The turret is the swivelling body between base and lower arm of a 6 kg welding robot. Datum: swivel axis at the floor; x forward, y left, z up; mm.
- Swivel reducer from below: seat z 132, pilot 180x14, eight M8 on 204.
- Swivel motor, shaft down: x -90, z 207, pilot 95, four M8 on 115. Its 43.5 pinion drives a 142.5 gear on the swivel axis, z 150 to 170, in grease.
- Cables rise on the axis in a 50 tube; seal 72x8 at z 177.
- Shoulder axis along y: x 140, z 430. Reducer seat y -52, pilot 150x20, sixteen M8 on 168. Motor face y -4, pilot 110, four M8 on 145.
- Shoulder peak torque 1,500 N m.
- Shoulder range -90° to 155°, forward from the upright arm. Two buffers 30x12 with M8 studs stand on the turret and meet the arm's lugs 2° beyond.
- Motor hood: seat z 290. Cable box: seat y -125.
- Base buffer: 36 round, x -174, z 140 to 165; swivel ±170°.
- 1,500 a year.

The turret has to hold two gear drives in line and carry 1,500 N m from an offset shoulder, with cables passing inside. I choose ductile iron, sand cast around cores: it is stiff, and the hollow drum, pedestal and grease rooms come out of the mould. Milling from four sides then finishes the seats.

The drum is 296 mm across with walls of 7 to 9 mm, which leaves room for the motor and the cables. A hollow pedestal rises from it to a 200 mm ear, whose rim leaves 16 mm outside the screw circle. There the peak torque puts 1,500 / 0.084 / 16 = 1.1 kN across each M8, which the clamped joint takes by friction.

The pedestal would load the drum's 7 mm roof, so a haunch 130 mm wide ties its foot to the hood's seat. The pinion runs in a pocket of its own, 52 mm wide, open toward the gear. At the front a stop lug hangs to z 144 and meets the buffer at 170.7°. A wide head spreads its blow over disc and drum.

CAD program (FreeCAD, mm):

```python
"""Turret."""

import math

import FreeCAD as App
import Part
from FreeCAD import Vector

J2_OUT, J2_HIGH = 140, 430  # shoulder axis, from the swivel axis and the floor
J2_RANGE = (-90, 155)
OVERRUN = 2
X, Y, Z = Vector(1, 0, 0), Vector(0, 1, 0), Vector(0, 0, 1)
PITCH = {2.5: 0.45, 3: 0.5, 4: 0.7, 5: 0.8, 6: 1, 8: 1.25, 10: 1.5, 12: 1.75}
TAP_DRILL = {2.5: 2.05, 3: 2.5, 4: 3.3, 5: 4.2, 6: 5, 8: 6.8, 10: 8.5, 12: 10.2}
TAPER_PLUG = {8: (1, 8), 10: (1, 8), 12: (1.5, 10)}  # DIN 906: pitch, length
LEAD_IN = 0.5  # chamfer at the mouth of each seat
ZERO_PIN = 6


class Holes:
    """Like holes: their mouths, the way that these look, and sizes. kind: drill (through), blind, ream, flat (a counterbore), tap, recess, seat (a fit)."""

    def __init__(self, points, way, d, depth, kind="drill", fine=0):
        self.points = points
        self.way = way
        self.d = d
        self.depth = depth
        self.kind = kind
        self.fine = fine  # the pitch of a fine thread


class Screws:
    """Like screws: where their heads bear, the way that the heads look, and how much they clamp."""

    def __init__(self, points, way, size, length, grip):
        self.points = points
        self.way = way
        self.size = size
        self.length = length
        self.grip = grip

    def moved(self, by):
        return [Vector(p) + self.way * by for p in self.points]

    def tapped(self):
        depth = self.length - self.grip + 2 * PITCH[self.size]
        return Holes(self.moved(-self.grip), self.way, self.size, depth, "tap")


def grease_port(points, way, d, deep):
    """The short fine thread in which a DIN 906 plug seats by its taper, and the plain passage under it."""
    pitch, long = TAPER_PLUG[d]
    return Holes(points, way, d, long + 3, "tap", pitch), Holes(points, way, d - pitch, deep, "blind")


def facing(at, way):
    """The plane at a point that looks this way; its x is the link's x, or y where it looks along x."""
    x = Vector(Y) if abs(way.x) > 0.99 else (X - way * way.x).normalize()
    return App.Placement(Vector(at), App.Rotation(x, way.cross(x), way, "ZXY"))


def level(z):
    return App.Placement(Vector(0, 0, z), App.Rotation())


def side(y):
    """Sketch plane with x and z as its coordinates."""
    return App.Placement(Vector(0, y, 0), App.Rotation(X, 90))


def polar(r, angle):
    return r * math.cos(math.radians(angle)), r * math.sin(math.radians(angle))


def around(plane, centre, pcd, angles):
    return [plane.multVec(Vector(*centre) + Vector(*polar(pcd / 2, a))) for a in angles]


def evenly(count, first=0):
    return [first + k * 360 / count for k in range(count)]


def corners(u0, u1, v0, v1):
    return [(u0, v0), (u1, v0), (u1, v1), (u0, v1)]


def outline(plane, points, radius=0):
    """A polygon, given anticlockwise, with round corners."""
    points = [Vector(*p) for p in points]
    if not radius:
        return Part.makePolygon([plane.multVec(p) for p in points + points[:1]])
    arcs = []
    for before, here, after in zip(points[-1:] + points[:-1], points, points[1:] + points[:1]):
        a, b = (here - before).normalize(), (after - here).normalize()
        half = a.getAngle(b) / 2
        reach = radius * math.tan(half)
        middle = here + (b - a).normalize() * (radius / math.cos(half) - radius)
        arcs.append([plane.multVec(p) for p in (here - a * reach, middle, here + b * reach)])
    edges = []
    for arc, following in zip(arcs, arcs[1:] + arcs[:1]):
        edges += [Part.makeLine(arc[2], following[0]), Part.Arc(*following).toShape()]
    return Part.Wire(edges)


def extruded(wire, by):
    return Part.Face(wire).extrude(by)


def barrel(at, way, d, length):
    return Part.makeCylinder(d / 2, length, Vector(at), way)


def block(x0, x1, y0, y1, z0, z1):
    return Part.makeBox(x1 - x0, y1 - y0, z1 - z0, Vector(x0, y0, z0))


def turned(profile, at=(0, 0, 0), way=Z):
    """Revolves a half section of (diameter, height) corners."""
    plane = facing(at, way)
    points = [plane.multVec(Vector(d / 2, 0, h)) for d, h in profile]
    return Part.Face(Part.makePolygon(points + points[:1])).revolve(Vector(at), way, 360)


def blended(a, b, radius):
    """Joins two solids, with a fillet all along the line where their surfaces meet."""
    joined = a.fuse(b)
    seam = []
    for e in joined.Edges:
        middle = Part.Vertex(e.valueAt((e.FirstParameter + e.LastParameter) / 2))
        if all(middle.distToShape(s.Shells[0])[0] < 0.005 for s in (a, b)):
            seam.append(e)
    return joined.makeFillet(radius, seam)


def machine(shape, sets):
    """Cuts sets of holes. A blind thread has its tap drill's depth below it, and a seat its lead-in."""
    for s in sets:
        d, depth = s.d, s.depth
        if s.kind == "seat":
            profile = [(0, 0), (d + 2 * LEAD_IN, 0), (d, -LEAD_IN), (d, -depth), (0, -depth)]
        elif s.kind in ("blind", "ream"):
            profile = [(0, 0), (d, 0), (d, -depth), (0, -depth - 0.3 * d)]
        elif s.kind == "tap":
            drill = d - s.fine if s.fine else TAP_DRILL[d]
            end = depth + 2 * (s.fine or PITCH[d])
            profile = [(0, 0), (d, 0), (d, -depth), (drill, -depth), (drill, -end), (0, -end)]
        else:
            profile = [(0, 0), (d, 0), (d, -depth), (0, -depth)]
        shape = shape.cut([turned(profile, p, s.way) for p in s.points])
    return shape


class Servo:
    """AC servo motor with brake and absolute encoder."""

    def __init__(self, flange, plate, pilot, pcd):
        self.flange = flange
        self.plate = plate
        self.pilot = pilot
        self.pcd = pcd


J1_SERVO = Servo(100, 10, 95, 115)
J2_SERVO = Servo(130, 12, 110, 145)
PILOT_STEP = (2, 1.15)


def motor_seat(s, at, way, depth):
    """The step for the O-ring, and under it the seat of the pilot."""
    wide, deep = PILOT_STEP
    return Holes([at], way, s.pilot + 2 * wide, deep, "recess"), Holes([Vector(at) - way * deep], way, s.pilot + 0.04, depth - deep, "seat")


class Cycloidal:
    """Two-stage cycloidal reducer; heights count from the seat of its flange toward the output."""

    def __init__(self, flange_high, pcd, screws, body, pilot_deep, output_high):
        self.flange_high = flange_high
        self.pcd = pcd
        self.screws = screws
        self.body = body
        self.pilot_deep = pilot_deep
        self.output_high = output_high


J1_RV = Cycloidal(24, 204, 8, 180, 14, 70)  # hollow
J2_RV = Cycloidal(22, 168, 16, 150, 20, 50)
MODULE, J1_PINION_TEETH, J1_WHEEL_TEETH = 1.5, 27, 93
J1_OUTPUT_Z = 62
J1_SEAT_Z = J1_OUTPUT_Z + J1_RV.output_high
J1_ZERO_Z = 156
DISC_D, DISC_UNDER, DISC_TOP = 320, 170, 184
DRUM_D, DRUM_TOP, TURRET_WALL = 296, 282, 7
TAIL_BACK, TAIL_FRONT, TAIL_HALF, HOOD_SEAT = -211, 26, 72, 290
HAUNCH_FRONT, HAUNCH_HALF = 116, 65  # a haunch ties the hood's seat to the pedestal, and takes the shoulder's moment off the drum's thin roof
GEAR_ROOM_TOP, DECK_OF_GEARS, PINION_ROOM, PINION_FLOOR, J1_MOTOR_Z = 177, 196, 52, 146, 207
J1_MOTOR_X = -MODULE * (J1_PINION_TEETH + J1_WHEEL_TEETH) / 2
EAR_D, RV_SEAT_Y, J2_MOTOR_Y = 200, -52, -4
SIDE_BOX = [(-104, 187), (20, 187), (54, 200), (92, 227), (110, 272), (76, 298), (-40, 310), (-62, 290), (-104, 286)]
SIDE_BOX_SEAT = -125
J2_AXIS = (J2_OUT, J2_HIGH)
EYE_BOLTS = [(-96, s * 96, HOOD_SEAT) for s in (-1, 1)]
EAR_EYE_BOLT = Vector(J2_OUT, -28, J2_HIGH + EAR_D / 2 + 2)  # with the other two it spans the centre of mass
J1_STOP_LUG, J1_LUG_UNDER = corners(147, 193, -10, 10), 144  # meets the buffer at 170.7 degrees
J1_LUG_HEAD = [(136, -46), (193, -13), (193, 13), (136, 46)]  # spreads its load over the disc and the drum
J2_BUFFER, J2_LUGS = (30, 12), [(-72, -91, 108), (74, -97, 160)]  # the middles of the faces of the lower arm's rear and front lug
J2_ZERO = (-46, 98)  # on the upright arm
TAIL_PAD, BRACKET_THICK = (-176, 228), 4  # takes a bracket for the welding cable
HARNESS_CLAMP_HIGH = 10
J2_LEAD_HOLE, J2_LEAD_HOLE_D = (10, 104, DRUM_TOP), 32  # passes the motor's plugs
J1_CASE_SCREWS = Screws(around(level(J1_SEAT_Z - J1_RV.flange_high), (0, 0), J1_RV.pcd, evenly(J1_RV.screws, 22.5)), -Z, 8, 40, J1_RV.flange_high)
J1_MOTOR_SCREWS = Screws(around(level(J1_MOTOR_Z + J1_SERVO.plate), (J1_MOTOR_X, 0), J1_SERVO.pcd, evenly(4, 45)), Z, 8, 22, J1_SERVO.plate)
J2_CASE_SCREWS = Screws(around(side(RV_SEAT_Y - J2_RV.flange_high), J2_AXIS, J2_RV.pcd, evenly(J2_RV.screws, 11.25)), -Y, 8, 35, J2_RV.flange_high)
J2_MOTOR_SCREWS = Screws(around(side(J2_MOTOR_Y + J2_SERVO.plate), J2_AXIS, J2_SERVO.pcd, evenly(4, 45)), Y, 8, 22, J2_SERVO.plate)
HOOD_SCREWS = Screws([(x, y, HOOD_SEAT + 6) for x in (-135, -12) for y in (-75, 75)], Z, 5, 14, 6)
SIDE_BOX_SCREWS = Screws([(x, SIDE_BOX_SEAT - 18, z) for x, z in ((-94, 197), (18, 197), (84, 235), (-94, 277))], -Y, 5, 25, 18)
HARNESS_CLAMP_SCREWS = Screws([(-8, y, DECK_OF_GEARS + HARNESS_CLAMP_HIGH) for y in (-36, 36)], Z, 4, 16, HARNESS_CLAMP_HIGH)
J1_PLUGS, J1_PASSAGES = grease_port([(-14, y, DECK_OF_GEARS) for y in (-47, 47)], Z, 10, DECK_OF_GEARS - GEAR_ROOM_TOP)
TAIL_DRAINS = Holes([(-182, y, DISC_TOP + 15) for y in (-42, 42)], Z, 8.5, 7)
J2_PLUGS, J2_PASSAGES = zip(*[grease_port([Vector(J2_OUT, J2_MOTOR_Y - 24, J2_HIGH) + way * (EAR_D / 2)], way, 10, 32) for way in (App.Rotation(Y, -67.5).multVec(X), X)])
TAIL_SCREWS = Screws([(TAIL_PAD[0] + u, -TAIL_HALF - 5 - BRACKET_THICK, TAIL_PAD[1] + 12) for u in (-16, 16)], -Y, 5, 10, BRACKET_THICK)


def buffer_seat(lug, angle):
    """Where a buffer stands on the turret, for a lug to meet it at this angle of the shoulder."""
    turn = App.Rotation(Y, angle)
    way = turn.multVec(X * -math.copysign(1, lug[0]))
    return facing(turn.multVec(Vector(*lug)) + Vector(J2_OUT, 0, J2_HIGH) - way * J2_BUFFER[1], way)


J2_BUFFER_SEATS = [buffer_seat(lug, limit + math.copysign(OVERRUN, limit)) for lug, limit in zip(J2_LUGS, J2_RANGE)]
J2_BUFFER_THREADS = [Holes([seat.Base], seat.Rotation.multVec(Z), 8, 12, "tap") for seat in J2_BUFFER_SEATS]
J2_STEP, J2_PILOT = motor_seat(J2_SERVO, (J2_OUT, J2_MOTOR_Y, J2_HIGH), Y, 18)
TURRET_CUTS = [
    Holes([(0, 0, J1_SEAT_Z)], -Z, J1_RV.body + 0.04, J1_RV.pilot_deep + 1, "seat"),
    Holes([(0, 0, GEAR_ROOM_TOP)], -Z, 72, 8, "seat"),  # oil seal
    J1_CASE_SCREWS.tapped(),
    *motor_seat(J1_SERVO, (J1_MOTOR_X, 0, J1_MOTOR_Z), Z, 4),
    J1_MOTOR_SCREWS.tapped(),
    Holes([(J2_OUT, RV_SEAT_Y, J2_HIGH)], -Y, J2_RV.body + 0.04, J2_RV.pilot_deep + 1, "seat"),
    J2_CASE_SCREWS.tapped(),
    J2_STEP,
    J2_PILOT,
    J2_MOTOR_SCREWS.tapped(),
    HOOD_SCREWS.tapped(),
    SIDE_BOX_SCREWS.tapped(),
    Holes(EYE_BOLTS, Z, 10, 20, "tap"),
    Holes([EAR_EYE_BOLT + Z * 2], Z, 30, 2, "flat"),
    Holes([EAR_EYE_BOLT], Z, 10, 19, "tap"),
    Holes([J2_LEAD_HOLE], Z, J2_LEAD_HOLE_D, TURRET_WALL + 1, "recess"),
    J1_PLUGS,
    J1_PASSAGES,
    TAIL_DRAINS,
    HARNESS_CLAMP_SCREWS.tapped(),
    TAIL_SCREWS.tapped(),
    *J2_PLUGS,
    *J2_PASSAGES,
    *J2_BUFFER_THREADS,
    Holes([(J1_STOP_LUG[1][0], 0, J1_ZERO_Z)], X, ZERO_PIN, 46.6, "ream"),
    Holes([(J2_OUT + J2_ZERO[0], RV_SEAT_Y + 2, J2_HIGH + J2_ZERO[1])], -Y, ZERO_PIN, 25, "ream"),
]
PEDESTAL = [(196, 30, 132, -66, 66), (270, 26, 168, -62, 56), (330, 32, 202, -54, 28), (400, 46, 230, -50, -8)]  # height, back, front, sides


def pedestal_loft(inset):
    sections = [outline(level(z), corners(x0 + inset, x1 - inset, y0 + inset, y1 - inset), 16 - inset) for z, x0, x1, y0, y1 in PEDESTAL]
    return Part.makeLoft(sections, True, False, False, 8)


def turret_skin():
    drum = turned([(0, DISC_TOP - 2), (DRUM_D, DISC_TOP - 2), (DRUM_D - 4, DRUM_TOP - 6), (DRUM_D - 16, DRUM_TOP), (0, DRUM_TOP)])
    pedestal = blended(drum, pedestal_loft(0), 8)
    tail = extruded(outline(level(DISC_TOP + 8), corners(TAIL_BACK, TAIL_FRONT, -TAIL_HALF, TAIL_HALF), 6), Z * (HOOD_SEAT - DISC_TOP - 8))
    skin = blended(drum, tail, 5)
    skin = skin.fuse(pedestal)
    skin = skin.fuse(extruded(outline(side(-HAUNCH_HALF), [(TAIL_FRONT, DRUM_TOP), (HAUNCH_FRONT, DRUM_TOP), (TAIL_FRONT, HOOD_SEAT)]), Y * (2 * HAUNCH_HALF)))
    skin = skin.cut(block(-300, 300, -300, SIDE_BOX_SEAT + 3, 100, 600))
    for solid in [
        turned([(0, J1_SEAT_Z), (226, J1_SEAT_Z), (226, J1_SEAT_Z + 10), (198, J1_SEAT_Z + 16), (196, DISC_UNDER - 5), (206, DISC_UNDER), (DISC_D, DISC_UNDER), (DISC_D, DISC_TOP - 3), (DISC_D - 6, DISC_TOP), (0, DISC_TOP)]),
        *[barrel(p, Z, 20, 27) for p in J1_CASE_SCREWS.moved(-J1_CASE_SCREWS.grip)],
        barrel((J1_MOTOR_X, 0, J1_SEAT_Z), Z, PINION_ROOM + 2 * TURRET_WALL, DISC_UNDER - J1_SEAT_Z),
        extruded(outline(side(-TAIL_HALF + 1), corners(TAIL_PAD[0] - 22, TAIL_PAD[0] + 22, TAIL_PAD[1] - 22, TAIL_PAD[1] + 22), 5), Y * -6),
        extruded(outline(side(SIDE_BOX_SEAT), SIDE_BOX, 8), Y * 39),  # seat of the side box
    ]:
        skin = skin.fuse(solid)
    skin = skin.cut(barrel((J2_OUT, RV_SEAT_Y + 2, J2_HIGH), -Y, EAR_D + 4, 20))  # room for the reducer and the motor
    skin = skin.cut(barrel((J2_OUT, J2_MOTOR_Y - 3, J2_HIGH), Y, EAR_D - 12, 60))
    half = J2_SERVO.flange / 2
    rear, front = J2_BUFFER_SEATS
    for solid in [
        turned([(0, 0), (EAR_D - 6, 0), (EAR_D, 3), (EAR_D, 39), (EAR_D - 12, 45), (0, 45)], (J2_OUT, RV_SEAT_Y, J2_HIGH), Y),
        extruded(outline(side(J2_MOTOR_Y), corners(J2_OUT - half, J2_OUT + half, J2_HIGH - half, J2_HIGH + half), 12), Y * -3),  # pad of the motor
        extruded(outline(side(-42), [(28, 275), (70, 275), (70, 470), (50, 470), (37, 420)], 5), Y * 12),  # webs behind the ear
        extruded(outline(side(44), [(28, 275), (120, 275), (120, 330), (70, 352), (70, 424), (37, 416)], 8), Y * 12),
        *[barrel(p, -Z, 20, 14) for p in HOOD_SCREWS.moved(-HOOD_SCREWS.grip)],
        *[barrel(p, -Z, 32, 14) for p in EYE_BOLTS],
        barrel(EAR_EYE_BOLT + Z * 2, -Z, 28, 8),
        barrel((J2_OUT + J2_ZERO[0], RV_SEAT_Y + 2, J2_HIGH + J2_ZERO[1]), Y, 22, 24),
        extruded(outline(level(J1_LUG_UNDER), J1_STOP_LUG, 3), Z * (DISC_UNDER - J1_LUG_UNDER)),
        extruded(outline(level(DISC_UNDER), J1_LUG_HEAD, 3), Z * 26),
        Part.makeLoft([outline(level(DRUM_TOP - 4), corners(0, 66, -110, -71), 6), outline(rear, corners(-20, 22, -18, 18), 6)], True, True),
        block(32, 46, -76, -50, DRUM_TOP - 4, rear.Base.z - 10),
        barrel(front.Base, front.Rotation.multVec(-Z), J2_BUFFER[0] + 4, 36),
    ]:
        skin = skin.fuse(solid)
    return skin


def turret_room():
    inside = DRUM_D - 4 - 2 * TURRET_WALL
    room = turned([(0, DECK_OF_GEARS), (116, DECK_OF_GEARS), (140, 188), (176, 186), (200, DISC_TOP - 4), (inside - 8, DISC_TOP - 4), (inside, DISC_TOP), (inside, DRUM_TOP - 12), (inside - 10, DRUM_TOP - TURRET_WALL), (0, DRUM_TOP - TURRET_WALL)])
    room = room.cut(block(-300, 300, -300, SIDE_BOX_SEAT + 14, 100, 600))
    for solid in [
        extruded(outline(level(DISC_TOP + 15), corners(TAIL_BACK + TURRET_WALL, -100, -64, 64), 6), Z * 78),
        extruded(outline(level(260), corners(-196, 14, -56, 56), 8), Z * (HOOD_SEAT - 260)),  # opening under the hood
        extruded(outline(side(SIDE_BOX_SEAT), [(-74, 204), (6, 204), (70, 240), (70, 282), (-36, 292), (-74, 270)], 8), Y * 32),  # window to the side box
        pedestal_loft(8),
    ]:
        room = room.fuse(solid)
    for solid in [
        barrel((J2_OUT, RV_SEAT_Y - 10, J2_HIGH), Y, EAR_D + 2, 120),
        extruded(outline(level(170), corners(J1_MOTOR_X - 53, J1_MOTOR_X + 53, -53, 53), 10), Z * (J1_MOTOR_Z - 170)),  # pad of the motor
        *[barrel(p, -Z, 16, 20) for p in HOOD_SCREWS.moved(-HOOD_SCREWS.grip)],
        *[barrel(p, -Z, 28, 34) for p in EYE_BOLTS],
    ]:
        room = room.cut(solid)
    for solid in [
        turned([(0, J1_SEAT_Z), (J1_RV.body - 6, J1_SEAT_Z), (J1_RV.body - 6, GEAR_ROOM_TOP - 6), (J1_RV.body - 18, GEAR_ROOM_TOP), (56, GEAR_ROOM_TOP), (56, 200), (0, 200)]),  # gear room
        barrel((J1_MOTOR_X, 0, PINION_FLOOR), Z, PINION_ROOM, J1_MOTOR_Z - PINION_FLOOR),
        turned([(0, 0), (J2_RV.body - 6, 0), (J2_RV.body - 6, 26), (J2_RV.body - 14, 30), (100, 30), (100, 48), (0, 48)], (J2_OUT, RV_SEAT_Y, J2_HIGH), Y),  # grease room
    ]:
        room = room.fuse(solid)
    return room


turret = turret_skin().cut(turret_room())
turret = machine(turret, TURRET_CUTS)

result = turret.removeSplitter()
Part.show(result)
```
